Two equal links, one above the other, carry the cutting deck of a robotic mower. 40,000 a year; wet grass and soil.

Datum: rear pivot; x runs forward, y from the middle plane.
- Pivots: 7.98 mm pins at x 0 and x 100.
- Rear: the link fits between two chassis walls 47 mm apart. Between the eyes turns a crank hub, 16 mm in diameter and 24 mm wide.
- The crank's finger, also 24 mm wide, lifts the upper link from below at x 22 to 33, 7.5 mm under the pivot line, with 57 N.
- Front: the deck's tower stands between the eyes, 29 mm wide and reaching 11 mm each side of the pivot. The link leans up to 26° to it.
- Obstacles push with 290 N along the link and twist it with 5 N m in plan.

Something must pass between the eyes at both ends, so the plan is an H, 46 mm wide, with eyes 8 mm wide and 30 mm between them. One piece serves both places.

PA6-GF30 is stiff and wears well on steel pins. The worst eye takes 290 / 2 + 5,000 / 38 = 277 N on about 8 × 7.3 mm, or 4.7 MPa.

The body begins 20 mm from the front pivot. Leaning 26°, its corner still stays 20 × cos 26° − 7.5 × sin 26° = 14.7 mm from the pivot, clear of the tower's 11.

The link is 15 mm deep. A thin middle web with ribs on both faces keeps the walls even, and crossed ribs resist the twist. One straight rib lies 28 to 31 mm from the rear pivot, where the finger bears. The mould parts in the middle plane; slides from both sides form and core the eyes. The holes are 8.2 mm and open out at the outer faces to guide the pins.

The part in CadQuery (millimetres):

```python
"""Link. An H with a ribbed web, drawn about its rear pivot; here x runs to the rear, so the front pivot lies at x = -100."""

import math
import cadquery as cq

RIB_COVE = 0.8
PIN_D = 8
LINK_L = 100
LINK_W, LINK_R, EYE_W = 46, 7.5, 8
WEB_HALF = 1.2


def whole(half):
    """A closed outline from its right half, which runs from nose to tail."""
    return [*half, *((x, -y, r) for x, y, r in reversed(half))]


def oblong(x0, x1, y0, y1, r):
    return [(x0, y0, r), (x0, y1, r), (x1, y1, r), (x1, y0, r)]


def contour(corners, z=0.0, grow=0.0):
    """A closed wire through corners (x, y, radius) at height z, grown outward."""
    spots = [cq.Vector(x, y, z) for x, y, _ in corners]
    hand = math.copysign(1, sum(a.x * b.y - a.y * b.x for a, b in zip(spots, spots[1:] + spots[:1])))
    arcs = []
    for k, spot in enumerate(spots):
        come = (spot - spots[k - 1]).normalized()
        go = (spots[(k + 1) % len(spots)] - spot).normalized()
        turn = math.atan2(come.cross(go).z, come.dot(go))
        inward = (go - come).normalized()
        convex = math.copysign(1, turn * hand)
        tip = spot - inward * (convex * grow / math.cos(turn / 2))
        if not corners[k][2]:
            arcs.append((tip,))
            continue
        r = corners[k][2] + convex * grow
        leg = r * abs(math.tan(turn / 2))
        arcs.append((tip - come * leg, tip + inward * (r / math.cos(turn / 2) - r), tip + go * leg))
    edges = []
    for before, arc in zip(arcs[-1:] + arcs, arcs):
        edges.append(cq.Edge.makeLine(before[-1], arc[0]))
        if len(arc) > 1:
            edges.append(cq.Edge.makeThreePointArc(*arc))
    return cq.Wire.assembleEdges(edges)


def stack(corners, *levels):
    """An outline carried through levels (z, grow): drafted walls and chamfers."""
    return cq.Solid.makeLoft([contour(corners, z, grow) for z, grow in levels], True)


def drafted(corners, z0, z1, draft=1.0):
    """An outline extruded from z0 to z1, where it is smaller by the draft."""
    return stack(corners, (z0, 0), (z1, -abs(z1 - z0) * math.tan(math.radians(draft))))


def link_hole(x):
    """It has a lead-in at both sides of the link."""
    r, half = (PIN_D + 0.2) / 2, LINK_W / 2
    side = [(0, 50), (r + 1, 50), (r + 1, half + 0.3), (r, half - 0.7)]
    profile = [*side, *((across, -y) for across, y in reversed(side))]
    return cq.Workplane("XY", origin=(x, 0, 0)).polyline(profile).close().revolve(360, (0, 0), (0, 1))


outer, inner = LINK_W / 2, LINK_W / 2 - EYE_W
rear, front = -13, 20 - LINK_L
plan = whole([(front, inner, 2), (-LINK_L - 12, inner, 0), (-LINK_L - 12, outer, 0), (12, outer, 0), (12, inner, 0), (rear, inner, 2)])
a, c, edge = front + 2.6, -31, outer - 2.6  # the crank's finger bears on the cross rib behind c
b = (a + c) / 2
cells = [[(a, -edge + 2.8, 1), (a, edge - 2.8, 1), (b - 2, 0, 1)], [(c, -edge + 2.8, 1), (c, edge - 2.8, 1), (b + 2, 0, 1)]]
cells += [[(a + 0.3, side * edge, 1), (c - 0.3, side * edge, 1), (b, side * 1.6, 1)] for side in (1, -1)]
cells += [oblong(c + 3, rear - 2.6, -edge, edge, 1)]
cells += [oblong(x0, x1, side * (inner + 2.4), side * edge, 1) for x0, x1 in ((6.8 - LINK_L, front), (rear - 0.4, -6.6)) for side in (1, -1)]

link = (
    cq.Workplane("XZ")
    .center(-LINK_L / 2, 0)
    .slot2D(LINK_L + 2 * LINK_R, 2 * LINK_R)
    .extrude(outer + 1, both=True)
    .intersect(cq.Workplane(obj=stack(plan, (-LINK_R - 1, -0.15), (0, 0), (LINK_R + 1, -0.15))))
)
for cell in cells:
    for side in (1, -1):
        link = link.cut(cq.Workplane(obj=drafted(cell, side * WEB_HALF, side * (LINK_R + 1), draft=-1)))

# coves round the floors of the cells
link = link.edges().filter(lambda e: abs(abs(e.Center().z) - WEB_HALF) < 1e-3).fillet(RIB_COVE)

for x in (0, -LINK_L):
    link = link.cut(link_hole(x))

result = link
```
